A toy robot's idlers and track rollers each turn on a stub axle that sticks out from one side of a frame. The datum is the frame's inner face; distances run outboard.

- Frame: 7.8 mm thick, with a counterbore of 6.2 x 0.8 mm in each face. Between them is a cross hole, 4.78 mm across its tips with 1.9 mm slots.
- On the axle, in order: a spacer from 8.0 to 15.8 mm, the idler from 16.0 to 23.8 mm with a 5.05 mm round bore, and a spacer from 24.0 to 31.8 mm. Both spacers have the frame's cross hole.
- Nothing may stand out past the frame's inner face.
- Load: 8.6 N across the axle at the idler's middle.
- The axle must not turn or pull through outboard, yet a child must be able to push it out by hand.
- Dry, indoors. 400,000 a year.

The holes call for a cross section, and I make it 4.8 mm across with 1.84 mm ribs. Its tips are then 0.02 mm tight, while the ribs stay clear of their slots. The rounded tips also serve as the journal for the idler.

The idler's middle is 13.5 mm from where the frame first supports the axle. That gives 8.6 x 13.5 = 116 N mm on a modulus of 7.2 mm³, or 16 MPa. Acetal carries it with a wide margin and slides well in the wheel.

A 5.9 mm head, 0.8 mm thick, fills the counterbore's depth. It stops the axle from pulling through and stays flush with the frame. The shaft ends at 31.8 mm, level with the outer spacer, and its tip is chamfered by 0.4 mm to find the holes.

It is moulded lying along the parting, so the shaft needs no draft and grips alike over its length. The gate is on the tip.

The part in OpenSCAD (millimetres):

```openscad
// Stop axle 4. Its head lies in a counterbore, at z = 0.

$fn = 96;

M = 8;  // grid
COUNTERBORE_DEEP = 0.8;
PIN_COLLAR = 5.9;
AXLE = 4.8;
AXLE_RIB = 1.84;

cells = 4;
length = cells * M - 0.2;
lead_in = 0.4;

// The section of a cross axle.
module cross() {
    intersection() {
        union() {
            square([M, AXLE_RIB], center = true);
            square([AXLE_RIB, M], center = true);
        }
        circle(d = AXLE);
    }
}

// A cross axle from z = 0, with a conical lead-in at its top.
module cross_shaft(h, lead_in) {
    intersection() {
        linear_extrude(height = h) cross();
        rotate_extrude()
            polygon([
                [0, 0],
                [AXLE / 2 + 0.5, 0],
                [AXLE / 2 + 0.5, h - 1],
                [AXLE / 2 - lead_in, h],
                [0, h]
            ]);
    }
}

union() {
    cross_shaft(length, lead_in);
    cylinder(d = PIN_COLLAR, h = COUNTERBORE_DEEP);
}
```
